Please design the cover that closes one long side of the robot's base box. The box holds a motor, a belt and wiring, and stands on a flat mounting plate in a dry room. Fingers must be kept out, but the cover carries no load. It comes off for service.

Take the middle of the box's side, at the plate's top, as datum. The side is flat and 228 mm wide. The end walls rise to 228 mm, with a 10 mm outside radius at their top corners, and the lid's upper face is at 230 mm. M4 threads are waiting at x = ±103 mm, at heights of 14, 111 and 208 mm, and at x = 0, at 14 and 208 mm. Both sides of the box are alike, so we need 800 a year.

The cover only has to keep fingers out, so a flat sheet is enough. I use 1.2 mm 5052 aluminium, laser-cut and anodised, with no bends. It weighs 22.8 × 22.75 × 0.12 × 2.68 = 167 g.

The outline is 228 mm wide and runs from 0.5 to 228 mm above the plate. The gap at the bottom lets the sheet lie against the box without standing on the plate. The top corners have a 10 mm radius, so they follow the end walls and leave no sharp corner standing out.

Eight 4.5 mm holes match the threads. They give each M4 screw 0.5 mm of play, which takes up the scatter of a bent box. No two neighbouring screws along the edge are more than 103 mm apart, so the thin sheet is held close all round. The outline is symmetrical, and one part fits both sides.

CAD program (FreeCAD, mm):

```python
"""Base side cover, lying flat: x runs along the box's side from its middle, y is the height above the plate, and z = 0 lies against the box."""

import FreeCAD as App
import Part
from FreeCAD import Vector

CLEAR = {3: 3.4, 4: 4.5, 5: 5.5, 6: 6.6, 8: 9}
SKIN = 1.2
SHEET = 2


def grid(xs, ys):
    return [(x, y) for x in xs for y in ys]


def both(size, middle=0):
    return (middle - size, middle + size)


BOX_X0 = -130
BOX_X1 = 98
BOX_H = 230
BOX_R = 8
BOX_SCREW_IN = 11
BOX_SCREW_Z = (14, 111, 208)
SIDE_HALF = (BOX_X1 - BOX_X0) / 2
SIDE_COVER_HOLES = grid(both(SIDE_HALF - BOX_SCREW_IN), BOX_SCREW_Z) + grid([0], BOX_SCREW_Z[::2])

top, r = BOX_H - SHEET, BOX_R + SHEET
cover = Part.makeBox(2 * SIDE_HALF, top - 0.5, SKIN, Vector(-SIDE_HALF, 0.5, 0))
for y, radius in ((0.5, 1), (top, r)):
    corners = [e for e in cover.Edges
               if abs(e.CenterOfMass.z - SKIN / 2) < 0.01 and abs(e.CenterOfMass.y - y) < 0.01]
    cover = cover.makeFillet(radius, corners)

# cover screws
holes = [Part.makeCylinder(CLEAR[4] / 2, SKIN + 2, Vector(x, y, -1)) for x, y in SIDE_COVER_HOLES]
cover = cover.cut(holes)

result = cover
Part.show(result)
```
